The spray pump of an unmanned helicopter hangs between two frame rails, and this part carries it. Datum: midway between the rails, level with the front pair of rail holes.

- Rails: flat on top, with M5 threads 70 mm to each side, at 0 and 63 mm back.
- Pump foot: flat, facing up against the underside of this part, with M4 threads 2 and 50 mm to the right, at 3 and 58 mm back.
- Pump with its valve and strainer: 1.0 kg, centred about 80 mm back, at up to twice its weight in gusts.
- All screws go in from above.
- Splashed with crop spray.
- 20 a year.

Rails and pump foot offer two flat faces in the same plane, so a flat plate joins them without a bend. At 20 a year laser cutting needs no tool, and it cuts all eight holes in the same pass.

The plate is 158 × 81 × 2 mm in 6061-T6, with 9 mm of metal beyond the centres of the rail holes and 6 mm corner radii. It is painted against the spray. The holes are 5.5 mm for the rails and 4.5 mm for the pump, which leaves some room to line things up.

2 mm is thick enough. The weight hangs behind the rear screws, so the rear half of the plate takes 20 × 80 / 63 = 25 N. In the middle of a 140 mm span that gives 875 Nmm. Less one pump hole, half the plate has 36 × 2² / 6 = 24 mm³, so the stress is about 36 MPa.

CAD program (CadQuery, mm):

```python
"""Pump plate. x points right as seen from the front, y back and z up. The brief's datum lies at y = -235; z = 0 is the underside."""

import cadquery as cq

RAIL_X = 70
PUMP_AT, PUMP_SCREWS, PUMP_PLATE_SCREWS = (26, -127, 243), [(x, y) for x in (-24, 24) for y in (-105, -50)], (-235, -172)

result = (
    cq.Workplane("XY")
    .center(0, sum(PUMP_PLATE_SCREWS) / 2)
    .rect(2 * (RAIL_X + 9), PUMP_PLATE_SCREWS[1] - PUMP_PLATE_SCREWS[0] + 18)
    .extrude(2)
    .edges("|Z")
    .fillet(6)
    .faces(">Z")
    .workplane(origin=(0, 0, 2))
    .pushPoints([(s * RAIL_X, y) for s in (-1, 1) for y in PUMP_PLATE_SCREWS])
    .hole(5.5)
    .faces(">Z")
    .workplane(origin=(0, 0, 2))
    .pushPoints([(PUMP_AT[0] + x, PUMP_AT[1] + y) for x, y in PUMP_SCREWS])
    .hole(4.5)
)
```
